- One of two uprights on which a sprung drive wheel's carrier slides in a mobile robot.
- Heights are from the underside of the base plate. The plate is 20 mm thick, with a hole reamed to 11.97 mm; nothing may stand out below it.
- A 4 mm deck lies from 150 to 154 mm, with a hole of 12.03 mm. It is lowered over the uprights last.
- An LM12LUU ball bushing (12 mm bore, 57 long) runs between 28 and 117 mm.
- Worst load on one upright, at the bushing: 70 N and a 10 N m couple fore and aft, and a 5.5 N m couple sideways.
- Dry indoor use with floor dust; small movements all day.
- 600 a year.

Balls run directly on this part, so its surface must be hard and ground. Standard 12 mm h6 hardened shaft gives both, and only has to be cut to length and chamfered.

The length is 156 mm: flush with the plate's underside, and 2 mm proud of the deck so that the deck is engaged over its full thickness. The shaft is 0.03 mm larger than the plate's hole and is pressed in there, which holds it without a thread or a shoulder. It is 0.03 mm smaller than the deck's hole, so the deck steadies the top and still drops on.

Both ends have a 0.5 mm chamfer, which leads the shaft into the press fit and into the bushing.

Even if both couples and the side force's 2.3 N m met at one section, 18 N m over 170 mm³ is about 105 MPa, low for this steel.

CAD program (build123d, mm):

```python
"""Guide."""

from build123d import *

ON_FLOOR = (Align.CENTER, Align.CENTER, Align.MIN)
PLATE_Z = 70
PLATE_T = 20
PLATE_TOP = PLATE_Z + PLATE_T
LONG_POST = 130
DECK_Z = PLATE_TOP + LONG_POST
DECK_T = 4
DECK_TOP = DECK_Z + DECK_T
GUIDE_D = 12
GUIDE_L = DECK_TOP + 2 - PLATE_Z
GUIDE_CHAMFER = 0.5

with BuildPart() as guide:
    Cylinder(GUIDE_D / 2, GUIDE_L, align=ON_FLOOR)
    chamfer(guide.edges().filter_by(GeomType.CIRCLE), GUIDE_CHAMFER)

result = guide.part
```
